Two spring cylinders balance a robot's lower arm, and each pulls with up to 15 kN on a pin that stands out from the turret. The pin is held in a 45 mm bore, 46 mm deep with a 1 mm chamfer, in a cast lug 54 mm thick. Measured from the lug's outer face, the cylinder's eye is centred 72 mm out; it is 45 mm thick and holds, by a press fit, a 45 × 75 × 40 mm locating roller bearing, which a washer with an M12 screw closes from outside. The eye swings through about 180°. A round motor housing of 230 mm radius, centred 270 mm from the pin's axis, must come off parallel to the pin once the cylinder is unhooked. 600 pins a year, for damp halls.

This is a short cantilever with a load that comes and goes at every stroke. Bending is greatest at the lug's face: 15 kN × 72 mm over π × 45³ / 32 = 8,950 mm³ is 121 MPa. The pull swings round with the eye, so this bending reverses, and tempered 42CrMo4 bar of this size bears about 360 MPa of that for good. A sharp corner between inner end and collar, with a notch factor of about 3, would make 363 MPa and leave no room. So this corner has a radius of 0.8 mm, which the bore's chamfer clears; a factor of about 2.4 makes 290 MPa there. The edge of the press fit, 1 mm further in, keeps a factor of about 2.7 of its own: 327 MPa, which the steel bears with a tenth to spare. The pin is turned, ground and blackened.

The inner end is 44 mm long and 0.085 mm oversize, so it is pressed into the lug and needs no thread or key there. A 76 mm collar rests on the lug's face and ends 1.5 mm short of the eye. The bearing keeps the eye from wandering inward, not the collar: that is only 1 mm larger than the eye's 75 mm bore, and its 1 mm chamfer narrows its end to 74 mm. The collar's radius of 38 mm leaves 270 − 38 − 230 = 2 mm for the motor housing to slide past; a collar of 88 mm would block it.

A 55 mm step touches the bearing's inner ring only. The journal ends 0.5 mm short of the bearing's face, so that the washer clamps the ring and not the pin.

The model, in build123d:

```python
"""Lug pin. z runs outward along its axis from the robot's middle; the lug's outer face lies at z = 348."""

import math
from collections import namedtuple
from build123d import *

PITCH = {3: 0.5, 4: 0.7, 5: 0.8, 6: 1, 8: 1.25, 10: 1.5, 12: 1.75, 16: 2, 18: 1.5, 20: 2.5, 24: 2}
SEAT_GRIP, SEAT_PLAY = {"small": 0.01, "large": 0.015}, 0.02  # a pressed ring's grip (k5, M6), to 50 mm and above; a sliding ring's play (g6, H7)


class Ring(namedtuple("Ring", "bore d w")):
    journal = property(lambda self: self.bore + SEAT_GRIP["large" if self.bore > 50 else "small"])
    seat = property(lambda self: self.d - SEAT_GRIP["large" if self.d > 50 else "small"])
    slip_journal = property(lambda self: self.bore - SEAT_PLAY)
    slip_seat = property(lambda self: self.d + SEAT_PLAY)


EYE_BEARING = Ring(45, 75, 40)
LUG_Y = 348
BALANCER_Y = 420
LUG_COLLAR = 76  # the motor housing comes off past it
CORNER_R = 0.8  # between inner end and collar, where bending is greatest; the bore's 1 mm chamfer clears it


def at(x, y, z, way):
    """A work plane whose z points along way, such as "-Y"."""
    return Plane((x, y, z), (0, 1, 0) if way[1] == "X" else (1, 0, 0), tuple(int(way[0] + "1") * (k == way[1]) for k in "XYZ"))


def outline(corners):
    """The face inside corners (x, y) or (x, y, radius)."""
    points, bends, edges = [Vector(*c[:2]) for c in corners], [], []
    for k, p in enumerate(points):
        a, b = (points[k - 1] - p).normalized(), (points[(k + 1) % len(points)] - p).normalized()
        r, half = (*corners[k], 0)[2], math.radians(a.get_angle(b)) / 2
        bends.append((p + a * (r / math.tan(half)), p + (a + b).normalized() * (r / math.sin(half) - r), p + b * (r / math.tan(half))) if r else (p,))
    for bend, after in zip(bends, bends[1:] + bends[:1]):
        if len(bend) == 3:
            edges.append(Edge.make_three_point_arc(*bend))
        if (after[0] - bend[-1]).length > 1e-6:
            edges.append(Edge.make_line(bend[-1], after[0]))
    face = Face(Wire(edges))
    return face if face.normal_at().Z > 0 else Face(Wire([e.reversed() for e in edges[::-1]]))


def spun(plane, corners):
    """The half section (r, z) revolved about the plane's z."""
    return plane * Solid.revolve(Plane.XZ * outline(corners), 360, Axis.Z)


class Holes(namedtuple("Holes", "plane points d depth kind sink deep", defaults=("drill", None, None))):
    """Holes that are drilled through or to a point ("blind"), reamed blind ("ream"), tapped blind ("tap") or tapped through ("nut"); sink is a counterbore's size and depth; deep, how far the drill goes in all."""
    @property
    def drill(self):
        return self.d - {"drill": 0, "blind": 0, "ream": 0.3}.get(self.kind, PITCH.get(self.d))

    @property
    def drilled(self):
        return self.deep or self.depth + (3 * PITCH[self.d] if self.kind == "tap" else 2 * (self.kind == "ream"))

    def solids(self):
        r, core = self.d / 2, (self.d if self.kind == "nut" else self.drill) / 2
        point = core * math.tan(math.radians(31)) * (self.kind in ("tap", "ream", "blind"))
        wall = [(0, -self.drilled - point), (core, -self.drilled)]
        wall += [(core, -self.depth), (r, -self.depth)] * (core < r)
        wall += [(r, -self.sink[1]), (self.sink[0] / 2, -self.sink[1]), (self.sink[0] / 2, 0)] if self.sink else [(r, 0)]
        hole = spun(Plane.XY, [*wall, (0, 0)])
        return [self.plane * Pos(*p) * hole for p in self.points]


def apart(a, b):
    """Whether two bounding boxes leave a gap."""
    return max(*(a.min - b.max), *(b.min - a.max)) > 1


def machine(cuts):
    """Takes the features off the part that is being built, one after the other; those that lie apart go in one pass."""
    done = []
    for solid in (solid for cut in cuts for solid in cut.solids()):
        box = solid.bounding_box()
        done.append((max((k + 1 for k, other, _ in done if not apart(box, other)), default=0), box, solid))
    for turn in sorted({k for k, _, _ in done}):
        add([solid for k, _, solid in done if k == turn], mode=Mode.SUBTRACT, clean=False)


CENTRE = [(0, 0)]


class Turned(namedtuple("Turned", "start outside inside cuts edge", defaults=((), (), 0.5))):
    """Steps (diameter, up to z) from start, outside and inside; edge is the chamfer on every outer corner."""
    @property
    def end(self):
        return self.outside[-1][1]

    def corners(self):
        walls = [[(d / 2, z) for (d, z1), z0 in zip(steps, [self.start, *(z for _, z in steps)]) for z in (z0, z1)] for steps in (self.outside, self.inside or [(0, self.end)])]
        points, out = [Vector(*p) for p in walls[0] + walls[1][::-1]], []
        for k, p in enumerate(points):
            a, b = points[k - 1] - p, points[(k + 1) % len(points)] - p
            c = min(self.edge, a.length / 2, b.length / 2) * (p.X > 0 and a.cross(b).Z < 0)
            out += [p + a.normalized() * c, p + b.normalized() * c] if c else [p]
        return [(p.X, p.Y) for p in out]


def top(z):
    return at(0, 0, z, "+Z")


PIN_END = BALANCER_Y + EYE_BEARING.w / 2
LUG_PIN = Turned(LUG_Y - 44, [(EYE_BEARING.bore + 0.085, LUG_Y), (LUG_COLLAR, PIN_END - 44), (55, PIN_END - EYE_BEARING.w), (EYE_BEARING.journal, PIN_END - 0.5)], (), [Holes(top(PIN_END - 0.5), CENTRE, 12, 22, "tap")], 1)
shape = LUG_PIN

with BuildPart() as p:
    with BuildSketch(Plane.XZ):
        Polygon(*shape.corners(), align=None)
    revolve(axis=Axis.Z)
    corner = min((e for e in p.edges().filter_by(GeomType.CIRCLE) if abs(e.center().Z - LUG_Y) < 0.01), key=lambda e: e.radius)
    fillet(corner, CORNER_R)
    machine(shape.cuts)

result = p.part
```
